The free end of an actuator's screw turns inside a hollow rod that slides over it. Something must keep that end from whipping against the rod.

- The screw ends in an 8 mm pin. From the shoulder of the 12 mm screw, 9.7 mm of pin is free, up to a retaining clip 12 mm across.
- The rod's bore is 26 mm. It moves 100 mm along the screw at up to 125 mm/s.
- The screw turns at up to 1,875 rpm.
- The rod's far end is closed, so air must get past.
- There is no load but the screw's own sway, and only a trace of grease.
- Quantity: 3,000 a year.

The part slides on one surface and turns on another with little grease, which suits acetal. Its ring shape with a hollow and holes comes complete from an injection mould.

The outside is 25.6 mm, 0.2 mm a side inside the rod. The hole is 8.2 mm, so the bush is free on the pin and can stand still while the screw turns. It is 9.5 mm long, which leaves 0.2 mm to the clip.

A solid ring would be almost 9 mm thick and would sink as it cools. It is therefore hollowed from one end to 1.8 mm walls: a rim, a hub and a floor. Draft of 0.6 degrees on the running faces lets it leave the mould.

Three 3 mm holes in the floor pass the air. At full speed, 531 mm² x 125 mm/s through 21 mm² is about 3 m/s, so little pressure builds up.

CAD program (FreeCAD, mm):

```python
"""End bush. z = 0 is the open end, next to the clip; the closed end, at z = 9.5, faces the screw's shoulder."""

import math
import FreeCAD as App
import Part
from FreeCAD import Vector

LEAD_IN, EDGE = 0.5, 0.3  # outer chamfer and floor fillets; reach to each side when finding the floor's edges
CORE_DRAFT = 1.5
PLASTIC_DRAFT = 0.6
END_PIN_D = 8
END_BUSH_D = 25.6
END_BUSH_L = 9.5
END_BUSH_WALL = 1.8
END_BUSH_PLAY = 0.2
VENT_D = 3


def chamfered(*points):
    """An outline of (diameter, z) points; a third number chamfers that corner."""
    outline = []
    for k, (d, z, *size) in enumerate(points):
        for d2, z2, *_ in (points[k - 1], points[k + 1]) if size else ():
            share = size[0] / math.hypot((d2 - d) / 2, z2 - z)
            outline.append((d + (d2 - d) * share, z + (z2 - z) * share))
        if not size:
            outline.append((d, z))
    return outline


def section(outline):
    """The half section inside an outline, to be revolved about Z."""
    points = [Vector(d / 2, 0, z) for d, z in outline]
    return Part.Face(Part.makePolygon(points + points[:1]))


def slope(degrees):
    return math.tan(math.radians(degrees))


hole, wall = END_PIN_D + END_BUSH_PLAY, END_BUSH_WALL
lean = 2 * END_BUSH_L * slope(PLASTIC_DRAFT)
bush = section(chamfered((hole, 0), (END_BUSH_D, 0), (END_BUSH_D - lean, END_BUSH_L, LEAD_IN), (hole + lean, END_BUSH_L))).revolve(Vector(0, 0, 0), Vector(0, 0, 1), 360)

floor = END_BUSH_L - wall
inner, outer = hole + 2 * wall, END_BUSH_D - 2 * wall
core_lean = 2 * floor * slope(CORE_DRAFT)
core = section([(inner, 0), (outer, 0), (outer - core_lean, floor), (inner + core_lean, floor)]).revolve(Vector(0, 0, 0), Vector(0, 0, 1), 360)
bush = bush.cut(core)
bush = bush.makeFillet(LEAD_IN, [e for e in bush.Edges if abs(e.CenterOfMass.z - floor) < EDGE])

for angle in (0, 120, 240):  # the air in the rod breathes through these
    vent = Part.makeCylinder(VENT_D / 2, 2 * END_BUSH_L, Vector((END_BUSH_D + hole) / 4, 0, 0))
    bush = bush.cut(vent.rotated(Vector(0, 0, 0), Vector(0, 0, 1), angle))

result = bush
Part.show(result)
```
